- Function: the pivot on which a robotic mower's blade swings, and which the owner undoes to change it.
- Blade: 0.61 mm thick, with a 6.3 mm eye. It must swing freely with the screw fully tight.
- Disc above: a flat underside with an M4 brass insert flush in it, 6 mm long and 5 mm across.
- Tool: a 3 mm hex key from below.
- The blade pulls sideways with 16 N at 2,500 rpm and is knocked back by stones.
- At the lowest cut the disc's underside is 21 mm above ground; the screw should take no more than 5 mm of that.
- Wet grass, fertiliser, grit.
- Quantity: 180,000 a year.

A plain screw would clamp the blade, so this one has a shoulder that tightens against the disc. The shoulder is 6 mm across in a 6.3 mm eye, and 1.4 mm high for a 0.61 mm blade. That leaves about 0.8 mm of end play, so that grit doesn't jam the pivot.

The head is 10 mm wide, which overlaps the eye by almost 2 mm all round. It is 2.8 mm high, so head and shoulder together hang 4.2 mm below the disc. The head's lower edge is chamfered by 1 mm. The 3 mm socket is 2.2 mm deep.

Between shoulder and thread a neck of 3 mm lets the thread end before the seat, so the shoulder can close fully. The M4 thread ends 6 mm up, level with the insert's end.

At 180,000 a year it is cold headed from boron steel, and the thread is rolled, together with the neck, which is narrower than the shank and so can't be headed. It is then hardened against the blade's knocks and zinc plated against the wet. Last, the thread gets a patch of thread lock, which isn't drawn: without it the swinging blade could work the screw loose and fly off. The patch wears each time the screw is undone, so a new blade should get a new screw.

The model, in build123d:

```python
"""Blade screw. An M4 shoulder screw; z = 0 is the shoulder's seat, the thread points up."""

from build123d import *

SHOULDER_D, SHOULDER_H, BLADE_THREAD, BLADE_HEAD, BLADE_SOCKET = 6, 1.4, 6, (10, 2.8), (3, 2.2)
BLADE_NECK = 3
BLADE_RELIEF = 1.1


def turned(profile):
    """The solid of revolution about z of a profile of (r, z)."""
    return Solid.revolve(Face(Wire.make_polygon([(r, 0, z) for r, z in profile])), 360, Axis.Z)


d, high = BLADE_HEAD
foot = -SHOULDER_H - high
with BuildPart() as screw:
    add(turned([(0, foot), (d / 2 - 1, foot), (d / 2, foot + 1), (d / 2, -SHOULDER_H), (SHOULDER_D / 2, -SHOULDER_H), (SHOULDER_D / 2, 0), (BLADE_NECK / 2, 0), (BLADE_NECK / 2, BLADE_RELIEF), (2, BLADE_RELIEF), (2, BLADE_THREAD), (0, BLADE_THREAD)]))
    with BuildSketch(Plane.XY.offset(foot)):
        RegularPolygon(BLADE_SOCKET[0] / 2, 6, major_radius=False)
    extrude(amount=BLADE_SOCKET[1], mode=Mode.SUBTRACT)

result = screw.part
```
